Design the underside skin of the drone's left outer wing, 60 a year. x is outboard from the centre line, y aft of the rotors' middle, z up from the ground.

- It runs from the wing joint at x = 395, with half of a 0.6 mm gap, to the tip fin, whose inner face lies at x = 1176 to 1188. The leading edge starts at y = -126, swept 25°; the trailing edge at y = 170, swept 18°.
- It meets the upper skin at z = 212. The underside is 11 mm deep at the root, 8 mm near the tip. From x = 1136 outward the wing swells to meet the fin: its leading edge draws forward by about 22 mm and its underside deepens to about 17 mm. Ribs lie 0.8 mm inside the surface.
- Two control flaps hang from a line that starts at x = 417, y = 124 and runs outward at 19° for 754 mm.
- Two servos, 30 mm square and 42 mm over their lugs, go in from below. Each sits on a cover held by two 2.2 mm screws 53 mm apart; the covers are centred about 57 mm ahead of that line and 174 and 554 mm along it.

Air load is about 370 Pa at 3 g. It lives in sun and drizzle.

This is a long, shallow, gently curved skin in small numbers. Vacuum-formed ASA sheet suits it: one simple mould, good weathering, and a router for all openings. It is painted afterwards.

The wall is 0.7 mm, which leaves 0.1 mm for glue over the ribs. Splitting the wing at z = 212 makes the underside a tray about 11 mm deep, and about 17 mm at the fin, so it leaves the mould freely and hardly thins.

The room for both flaps is one cut-out, 757 mm long with 2.2 mm corners. It begins 0.5 mm ahead of the hinge line and runs out through the trailing edge, so no weak bridge is left between the flaps.

Each servo window is 44 x 46 mm with 3 mm corners. It passes the servo's 42 mm lugs with 2 mm at each end and leaves room beside the body for the arm. Two 3 mm holes per window clear the cover's screws, which bite in a frame behind the skin.

CAD program (CadQuery, mm):

```python
"""Left lower skin."""

import math
import cadquery as cq

LEFT = 1
UP, DOWN = 1, -1
WALL = 0.7
BOND, WIDE_BOND = 0.1, 0.14  # glue lines; the wide one where a formed or printed face scatters
WING_Z = 212
SEAM_X, SEAM_GAP = 395, 0.6
SEAM_LEAD, SEAM_TRAIL = -126, 170
LEAD_SWEEP, TRAIL_SWEEP = 25, 18
TIP_X = 1150
SEAM_UP, TIP_UP = 27, 14.5
SEAM_DOWN, TIP_DOWN = 11, 8  # underside of the section
TRAIL_HALF = 1.1
CREST = 0.3  # share of the chord at which the section is thickest
REFLEX = 1.15
ROOT_BLEND = (95, 95, 42, 36, 14, 14, 4)
TIP_BLEND = (1178, 42, 24, 0, 14, 8, 7)
BOOM_BLEND, BOOM_FILLET = 20, 8  # growth of both edges and of the underside at the booms
BOOM_X = 323
BOOM_HALF = 22
FIN_X, FIN_CANT, FIN_TOE = 1178, 2.3, 1.5
FIN = [(-62, 299, 424, 5), (25, 156, 431, 11), (349, 307, 474, 8)]
HINGE_X, HINGE_Y, HINGE_SWEEP, HINGE_TILT = 417, 124, 19, 5.5
ELEVON_LENGTH, ELEVON_GAP, HINGE_GAP = 376, 1.6, 1
HINGE_LENGTH = 2 * ELEVON_LENGTH + ELEVON_GAP
TAPE = 0.5
HINGE_DEPTH = WALL + BOND + TAPE / 2
INNER, OUTER = 0, 1
BAY_ALONG, BAY_AHEAD = (190, 570), 50  # servo arms along and ahead of the hinge
BAY_CENTRE = (-16, -7.5)
BAY_WINDOW = (44, 46)
BAY_SCREWS = 53
BAY_ROLL = 0.4
SERVO_SCREW_HOLE = 3


def tan(angle):
    return math.tan(math.radians(angle))


def cos(angle):
    return math.cos(math.radians(angle))


def sin(angle):
    return math.sin(math.radians(angle))


def spaced(first, last, count):
    return [first + (last - first) * k / (count - 1) for k in range(count)]


def inset(outline, at, depth):
    """The points of outline(at), moved within their plane until they lie depth under the surface."""
    step = 0.05
    points, before, after = ([cq.Vector(*p) for p in outline(at + k * step)] for k in (0, -1, 1))
    moved = []
    for k, point in enumerate(points):
        way = cq.Vector(0, 0, 0)
        if k > 0:
            way += (point - points[k - 1]).normalized()
        if k < len(points) - 1:
            way += (points[k + 1] - point).normalized()
        inward = cq.Vector(-way.y, way.x, 0).normalized()
        slope = (after[k] - before[k]).dot(inward) / (2 * step)
        moved.append(point + inward * (depth * math.hypot(1, slope)))
    return moved


def section(points, plane):
    """An aerofoil with a blunt trailing edge."""
    points = [plane.toWorldCoords(p) for p in points]
    curve = cq.Edge.makeSpline(points, parameters=list(range(len(points))))
    return cq.Wire.assembleEdges([curve, cq.Edge.makeLine(points[-1], points[0])])


def across(y):
    """The plane across the aircraft at y; its normal points forward."""
    return cq.Plane.named("XZ", (0, y, 0))


def thickness(share):
    """Half thickness of a NACA four-digit section along its chord, 1 at the crest."""
    return 2.969 * math.sqrt(share) - 1.26 * share - 3.516 * share ** 2 + 2.843 * share ** 3 - 1.036 * share ** 4


def camber(share):
    """A mean line that is reflexed at its tail, 1 at the crest."""
    return share * (1 - share) * (1 - REFLEX * share) / (CREST * (1 - CREST) * (1 - REFLEX * CREST))


def aerofoil_height(row, share, way):
    _, _, up, down, heel = row
    return (up - down) / 2 * camber(share) + way * ((up + down) / 2 * thickness(share) + heel * share ** 2)


def aerofoil(row, short=0, count=33):
    """From the trailing edge over the top and back underneath. row: leading edge, trailing edge, top, underside, heel."""
    lead, trail = row[:2]
    points = []
    for turn in spaced(-1, 1, count):
        share = (0.75 * (1 - cos(90 * turn)) + 0.25 * abs(turn) ** 3) * (1 - short / (trail - lead))
        points.append((lead + share * (trail - lead), aerofoil_height(row, share, UP if turn < 0 else DOWN)))
    return points


def wing_row(x):
    out = (x - SEAM_X) / (TIP_X - SEAM_X)
    root = max(1 - (x - ROOT_BLEND[0]) / ROOT_BLEND[1], 0) ** 3
    tip = max(1 - (TIP_BLEND[0] - x) / TIP_BLEND[1], 0) ** 3
    boom = 1 / (1 + ((x - BOOM_X) / (BOOM_HALF + 1)) ** 6)
    fore, aft, top, under, heel = (root * a + tip * b for a, b in zip(ROOT_BLEND[2:], TIP_BLEND[2:]))
    return (SEAM_LEAD + (x - SEAM_X) * tan(LEAD_SWEEP) - fore - boom * BOOM_BLEND,
            SEAM_TRAIL + (x - SEAM_X) * tan(TRAIL_SWEEP) + aft + boom * BOOM_BLEND,
            SEAM_UP + (TIP_UP - SEAM_UP) * out + top,
            SEAM_DOWN + (TIP_DOWN - SEAM_DOWN) * out + under + boom * BOOM_FILLET,
            TRAIL_HALF + heel)


def wing_height(x, y, way):
    row = wing_row(x)
    return WING_Z + aerofoil_height(row, (y - row[0]) / (row[1] - row[0]), way)


def wing_section(x, depth):
    points = inset(lambda at: aerofoil(wing_row(at), depth), x, depth)
    return section(points, cq.Plane.named("YZ", (x, 0, WING_Z)))


def wing_body(depth, *runs):
    """One solid of several lofts, each through its run of stations."""
    first, *rest = [cq.Solid.makeLoft([wing_section(x, depth) for x in run]) for run in runs]
    return cq.Workplane(obj=first.fuse(*rest, glue=True))


def panel_body(depth=0):
    plain = TIP_BLEND[0] - TIP_BLEND[1]
    return wing_body(depth, (SEAM_X - 6 + depth, plain), spaced(plain, TIP_BLEND[0] + 14 - depth, 8))


def fin_plane(side):
    """The middle plane of a fin: x runs aft, y up, and z toward the aircraft's left."""
    aft, up = cq.Vector(side * sin(FIN_TOE), cos(FIN_TOE), 0), cq.Vector(side * sin(FIN_CANT), 0, cos(FIN_CANT))
    return cq.Plane((side * FIN_X, 0, WING_Z), xDir=aft, normal=aft.cross(up))


def fin_row(height, low, high):
    return [a + (b - a) * (height - low[0]) / (high[0] - low[0]) for a, b in zip(low[1:], high[1:])]


def fin_outline(height, short):
    lead, trail, half = fin_row(height, *FIN[1:])
    return aerofoil((lead, trail, half, half, TRAIL_HALF), short)


def fin_section(height, depth):
    return section(inset(lambda at: fin_outline(at, depth), height, depth), across(height))


def fin_body(depth=0):
    """Skeg and fin in their own plane."""
    foot, root, top = FIN[0][0] + depth, FIN[1][0], FIN[2][0] - depth
    lead, trail, half = fin_row(foot - 1, *FIN[:2])
    row = (lead + 2 * depth, trail - depth, half - depth, half - depth, TRAIL_HALF - depth)
    skeg = section([cq.Vector(*p) for p in aerofoil(row)], across(foot - 1))
    return cq.Solid.makeLoft([skeg, fin_section(root, depth), fin_section(top + 1, depth)], True)


def hinge_point(along, aft=0):
    """The plan point at a distance along the left hinge line, and square to it."""
    return HINGE_X + along * cos(HINGE_SWEEP) - aft * sin(HINGE_SWEEP), HINGE_Y + along * sin(HINGE_SWEEP) + aft * cos(HINGE_SWEEP)


def on_wing(along, aft, way):
    return cq.Vector(*hinge_point(along, aft), wing_height(*hinge_point(along, aft), way))


def hinge_plane(along):
    """On the left hinge line: x runs outward, y aft along the upper surface, z up."""
    first, last = (on_wing(at, 0, UP) - cq.Vector(0, 0, HINGE_DEPTH) for at in (0, HINGE_LENGTH))
    way = (last - first).normalized()
    aft = cq.Vector(-sin(HINGE_SWEEP) * cos(HINGE_TILT), cos(HINGE_SWEEP) * cos(HINGE_TILT), -sin(HINGE_TILT))
    return cq.Plane(first + way * along, xDir=way, normal=way.cross(aft))


def bay_plane(bay):
    """On the wing's underside below a left servo's arm; x is parallel to the hinge."""
    along, aft = BAY_ALONG[bay] + BAY_CENTRE[0], BAY_CENTRE[1] - BAY_AHEAD
    way = hinge_plane(0).xDir
    chordwise = on_wing(along, aft + 1, DOWN) - on_wing(along, aft - 1, DOWN)
    plane = cq.Plane(on_wing(along, aft, DOWN), xDir=way, normal=way.cross(chordwise))
    along_error = (plane.origin - hinge_plane(along).origin).dot(way)
    origin = plane.toWorldCoords((-BAY_CENTRE[0] - along_error, -BAY_CENTRE[1], 0))
    return cq.Plane(origin, xDir=way, normal=plane.zDir)


# the skin round the window, seen from the bay's plane
BAY_SEAT = cq.Location((*BAY_CENTRE, 0), (0, 1, 0), -BAY_ROLL)


def along_hinge(point):
    """A workplane at a plan point, with x parallel to the left hinge line."""
    return cq.Workplane(cq.Plane((*point, 0), xDir=(cos(HINGE_SWEEP), sin(HINGE_SWEEP), 0), normal=(0, 0, 1)))


def elevon_cutout():
    return (
        along_hinge(hinge_point(HINGE_LENGTH / 2, -HINGE_GAP / 2))
        .box(HINGE_LENGTH + 2 * ELEVON_GAP, 70, 400, centered=(True, False, False))
        .edges("|Z")
        .fillet(2.2)
    )


def bay_point(bay, x=0):
    """The plan point of a left servo window's centre, or of a point beside it."""
    return (cq.Location(bay_plane(bay)) * BAY_SEAT * cq.Location((x, 0, 0))).toTuple()[0][:2]


def servo_window(bay):
    return (
        along_hinge(bay_point(bay))
        .box(*BAY_WINDOW, 400, centered=(True, True, False))
        .edges("|Z")
        .fillet(3)
    )


def servo_screw_points():
    return [bay_point(bay, way * BAY_SCREWS / 2) for bay in (INNER, OUTER) for way in (-1, 1)]


def panel_skin():
    """The left panel's skin from the seam to the fin, with the room for the elevons."""
    outboard = cq.Workplane("YZ", origin=(SEAM_X + SEAM_GAP / 2, 0, 0)).rect(2000, 1000).extrude(1000)
    inboard = cq.Workplane(fin_plane(LEFT)).workplane(offset=-1.5).rect(2000, 1000).extrude(-1000)
    return (
        panel_body()
        .cut(panel_body(WALL))
        .intersect(outboard)
        .intersect(inboard)
        .cut(fin_body(-WIDE_BOND).moved(cq.Location(fin_plane(LEFT))))
        .cut(elevon_cutout())
    )


def make_left_lower_skin():
    below = cq.Workplane(origin=(0, 0, WING_Z - BOND / 2)).rect(4000, 4000).extrude(-400)
    screw_holes = cq.Workplane().pushPoints(servo_screw_points()).circle(SERVO_SCREW_HOLE / 2).extrude(400)
    return (
        panel_skin()
        .intersect(below)
        .cut(servo_window(INNER))
        .cut(servo_window(OUTER))
        .cut(screw_holes)
    )


result = make_left_lower_skin()
```
